The last splint of a rehabilitation glove's thumb covers the thumb's tip and turns with its end joint, from straight to 85 degrees but never backwards. From the joint's axis the tip reaches 25 mm ahead; the thumb is 22.4 mm wide and 22 mm high at the joint. The splint behind has two round lugs, 8.2 mm across and 25.2 mm over their outer faces, inside which the thumb passes. Shouldered pins come through them from within, with 3.2 mm necks to be staked flush in this piece. When the thumb is straight, that splint offers a flat rim in the plane of the axis, up to 6.8 mm above it. Its belly lies 12.7 mm below the axis and begins about 9 mm behind it. The tip may be pushed back with 10 N, and it pinches small things against the fingers. Fifty a year, each for one wearer.

This is a thimble with a 1.6 mm wall, printed in PLA with its dome up. It tapers by 7 degrees all round and is tilted up by the same angle. So the back stays level and the palm side rises by 14 degrees towards the tip, which slims the end that pinches. The dome ends 27 mm ahead of the axis.

Two outer lugs 1.4 mm thick lie over the inner ones with 0.3 mm of play. They are countersunk for the staked pin necks and grow out of broad swellings in the wall. A push of 10 N at 27 mm makes 0.27 N m. The rims take it about 5.5 mm above the axis, which puts 49 N on the pins, 25 N each. A lug keeps about 6.5 mm² beside its hole, so it sees 4 MPa.

Below the axis the rim is cut back to let the thumb bend to 85 degrees, with a window ahead of each lug.

The model, in CadQuery:

```python
"""Thumb cap."""

import math
import cadquery as cq

LEAD_IN = 0.3
WALL, OVAL = 1.6, 0.9  # OVAL: only sizes the swellings that carry the lugs; the bore's height over its width is THUMB_OVAL
LUG_R, LUG_T, LUG_PLAY, LUG_CLEAR = 4.1, 1.4, 0.3, 0.5  # the inner lug is sunk into the wall, so that neighbours pass in a fist
LUG_BOSS, LUG_FLARE, LUG_FAIRING = 6, 7.5, 0.85  # the last gives the swellings' half height, as a share of bore * OVAL + WALL
PIN_NECK_D = 3.2
PIN_HEAD = 0.6
STOP_H = 6.8  # the rims meet up to here when the finger is straight
CAP_V = 3
THUMB_BORE = 11.2
THUMB_OVAL = 0.98
THUMB_TIP = 27
THUMB_RISE = 7
THUMB_IP_RANGE = 85


def oval(work, u, v):
    """An ellipse with those half axes."""
    pull = (2 ** -0.5 - 0.5) / 0.375
    return (
        work.moveTo(u, 0)
        .bezier([(u, v * pull), (u * pull, v), (0, v)], includeCurrent=True)
        .bezier([(-u * pull, v), (-u, v * pull), (-u, 0)], includeCurrent=True)
        .bezier([(-u, -v * pull), (-u * pull, -v), (0, -v)], includeCurrent=True)
        .bezier([(u * pull, -v), (u, -v * pull), (u, 0)], includeCurrent=True)
        .close()
    )


def side_cut(body, corners):
    """Keeps what lies inside an outline in X and Z, given as corners (x, z, radius)."""
    inside = cq.Workplane("XZ").polyline([(x, z) for x, z, _ in corners]).close().extrude(60, both=True)
    for x, z, radius in corners:
        if radius:
            inside = inside.edges("|Y").edges(cq.selectors.NearestToPointSelector((x, 0, z))).fillet(radius)
    return body.intersect(inside)


def lug_face(bore):
    """From the finger's middle to the outside of an outer lug."""
    return bore + 2 * LUG_T + LUG_PLAY


def lug_fairings(bore):
    """The swellings that carry a pair of outer lugs at x = 0."""
    long, high = LUG_R + LUG_FLARE, LUG_FAIRING * (bore * OVAL + WALL)
    boss = oval(cq.Workplane("XZ", origin=(0, -lug_face(bore), 0)), LUG_BOSS, LUG_BOSS)
    return oval(boss.workplane(offset=-LUG_FLARE), long, high).loft().mirror("XZ", union=True)


def outer_lugs(body, bore):
    """Each is countersunk for the staked end of its pin."""
    face = lug_face(bore)
    clearance = cq.Workplane("XZ").circle(LUG_R + LUG_CLEAR).extrude(face - LUG_T, both=True)
    lugs = (
        cq.Workplane("XZ", origin=(0, -face, 0))
        .circle(LUG_R)
        .extrude(-LUG_T)
        .faces("<Y")
        .chamfer(LEAD_IN)
        .mirror("XZ", union=True)
    )
    body = body.cut(clearance).union(lugs)
    for plane, y in (("ZX", face), ("XZ", -face)):
        body = body.copyWorkplane(cq.Workplane(plane, origin=(0, y, 0))).cskHole(
            PIN_NECK_D, PIN_NECK_D + 2 * PIN_HEAD, 90, depth=LUG_T + LUG_PLAY
        )
    return body


def belly(side, bend, high, depth):
    """A point on a palm rim, against which the next piece's belly, of that half height, lies at full flexion."""
    return side * (high - depth * math.cos(math.radians(bend))) / math.sin(math.radians(bend)), -depth


def thimble(length, bore, height, inset, taper):
    """A fingertip: a slight taper and a blunt dome."""
    r, tip, slope = bore + WALL - inset, length - inset, math.tan(math.radians(taper))
    body = (
        cq.Workplane("XY")
        .moveTo(tip, 0)
        .lineTo(-LUG_R, 0)
        .lineTo(-LUG_R, r + slope * LUG_R)
        .bezier([*[(tip * share, r - slope * tip * share) for share in (0.55, 0.85, 1)], (tip, 0)], includeCurrent=True)
        .close()
        .revolve(360, (0, 0, 0), (1, 0, 0))
    )
    flatten = cq.Matrix([[1, 0, 0, 0], [0, 1, 0, 0], [0, 0, (bore * height + WALL - inset) / r, 0]])
    return cq.Workplane(obj=body.val().transformGeometry(flatten))


def cap_side(length, bend, high, behind):
    """A window ahead of the lugs, the palm rim, and the stop above."""
    window = ((LUG_R - 0.6, -LUG_R / 2, 0), (LUG_R + 2.2, 0.8, 1), (LUG_R + 4.8, 0.5, 1.5), (LUG_R + 4.3, -high * 0.4, 2))
    under = [(*belly(1, bend, behind, depth), 0) for depth in (high * 0.68, high + 1)]
    return (0, 0, 0), *window, *under, (length + 1, -high - 1, 0), (length + 1, high + 1, 0), (CAP_V, high + 1, 0), (0, STOP_H, 0)


length = THUMB_TIP
bore = THUMB_BORE
height = THUMB_OVAL
bend = THUMB_IP_RANGE
behind = THUMB_BORE + 0.1
rise = THUMB_RISE

part = thimble(length, bore, height, 0, rise).rotate((0, 0, 0), (0, 1, 0), -rise)
part = part.union(lug_fairings(bore))
part = side_cut(part, cap_side(length, bend, bore * height + WALL, behind * height + WALL))
part = part.cut(thimble(length, bore, height, WALL, rise).rotate((0, 0, 0), (0, 1, 0), -rise))
part = outer_lugs(part, bore)

result = part
```
